- Keeps a case's lid shut, and opens with a push of the fingers.
- All sizes are from the pivot's axis at mid-width; "ahead" means out of the case's front.
- Pivot: two 2 mm pins, entering from the sides and ending 48 mm from the middle.
- The latch sits in a recess 109 mm wide, with its top 12 mm above the axis, its back wall 4 mm behind it and its lower end 22 mm below. A seam 6 mm below the axis divides the recess: the part above it and the pins belong to the lid, the part below it and the ledge to the case.
- It must catch under a fixed ledge 60 mm wide. The ledge's underside is 9.5 mm below the axis and runs from 1.5 mm ahead to 4 mm behind.
- Two springs, 4 mm across, stand on the back wall, 25 mm each side of the middle and 4.3 mm above the axis. At 11.5 mm length each pushes 5 N.
- Load: 14 N when the case is carried by its lid.
- Outdoors, with knocks, -10 to 40 °C. 2,000 a year.

Knocks in the cold call for a tough plastic, so the latch is polycarbonate, injection moulded in a simple two-plate tool. It is a paddle 105 x 22 mm: pressing its upper edge in swings the hook out.

The hook is 56 mm wide and reaches 1.7 mm under the ledge. It touches from 1.5 mm ahead of the axis to 0.2 mm behind, so the lid's pull tends to close it. Its upper face is 10 mm below the axis, 0.5 mm clear of the ledge until the lid is pulled. At 18 degrees it moves 10 x sin 18° = 3.1 mm and is free. With 14 N on a 7 mm lever, its 3.3 mm root sees about 1 MPa.

The springs hold it shut with 2 x 5 x 4.3 = 43 N mm, which takes about 6 N from a finger 7 mm above the axis. Spigots of 2.6 mm keep them in place. Behind the curved face the paddle is hollow, with 3 mm cheeks that take the pins. The cheeks' rear edges meet the recess's back wall and stop the swing. The pin holes are drilled.

The model, in CadQuery:

```python
"""Latch, drawn in its place on the case: the pivot's axis is at y = -78.5, z = 102, mid-width is x = 0, and ahead is -y."""

import math
import cadquery as cq

SEAM_FRONT = 96
RECESS_Y = -74.5
LATCH_X, LATCH_Z, LATCH_Y = 52.5, (88.5, 110.5), -88.5
LATCH_AXIS, LATCH_OPEN, LATCH_BACK, STRIKE_Z, STRIKE_X = (-78.5, 102), 18, -86, 92.5, 30  # the latch's pivot and strike
LATCH_SPRINGS = [(-25, 106.3), (25, 106.3)]

drilled = True

(y, z), (low, high), face = LATCH_AXIS, LATCH_Z, LATCH_Y + 0.7
middle = (low + high) / 2
tail = y + (RECESS_Y - y - 8 * math.sin(math.radians(LATCH_OPEN))) / math.cos(math.radians(LATCH_OPEN))
hook = STRIKE_Z - 0.5

part = (
    cq.Workplane("ZX", origin=(0, face, middle))
    .rect(high - low, 2 * LATCH_X)
    .extrude(RECESS_Y - face, taper=1)
)
back = cq.Workplane("XZ", origin=(0, RECESS_Y, middle))
part = part.cut(back.rect(2 * (LATCH_X - 3), high - low - 2 * 1.7).extrude(RECESS_Y - LATCH_BACK, taper=1))
part = part.cut(back.rect(2 * (LATCH_X - 3), high - low + 2 * 1).extrude(RECESS_Y - LATCH_BACK - 2, taper=1))

# the cheeks' tails are the stops
profile = (
    cq.Workplane("YZ")
    .polyline([
        (face, low),
        (LATCH_BACK + 2, low),
        (y - 2, SEAM_FRONT + 0.6),
        (RECESS_Y, SEAM_FRONT + 1),
        (RECESS_Y, SEAM_FRONT + 2.5),
        (y + 3.2, z),
        (tail, z + 8),
        (tail - 2, high),
        (face, high),
    ])
    .close()
    .extrude(LATCH_X, both=True)
)
part = part.intersect(profile)

front = (
    cq.Workplane("YZ")
    .moveTo(face, low)
    .threePointArc((LATCH_Y, middle), (face, high))
    .close()
    .extrude(LATCH_X, both=True)
)
part = part.union(front)

strike = (
    cq.Workplane("YZ")
    .polyline([
        (LATCH_BACK, low + 0.3),
        (y - 2.8, low + 0.4),
        (y + 0.2, hook - 0.7),
        (y + 0.2, hook),
        (LATCH_BACK, hook + 0.08),
    ])
    .close()
    .extrude(STRIKE_X - 2, both=True)
)
part = part.union(strike)

# the sharp inside edges around the pocket's floor
part = part.edges(
    cq.selectors.BoxSelector(
        (-LATCH_X, LATCH_BACK - 0.1, low), (LATCH_X, LATCH_BACK + 0.1, high), boundingbox=True
    )
).fillet(0.5)

springs = (
    cq.Workplane("ZX", origin=(0, LATCH_BACK, 0))
    .pushPoints([(sz, sx) for sx, sz in LATCH_SPRINGS])
    .circle(2.6 / 2)
    .extrude(2.5, taper=3)
)
part = part.union(springs)

if drilled:
    part = part.cut(cq.Workplane("YZ").moveTo(y, z).circle(2.1 / 2).extrude(LATCH_X, both=True))

result = part
```
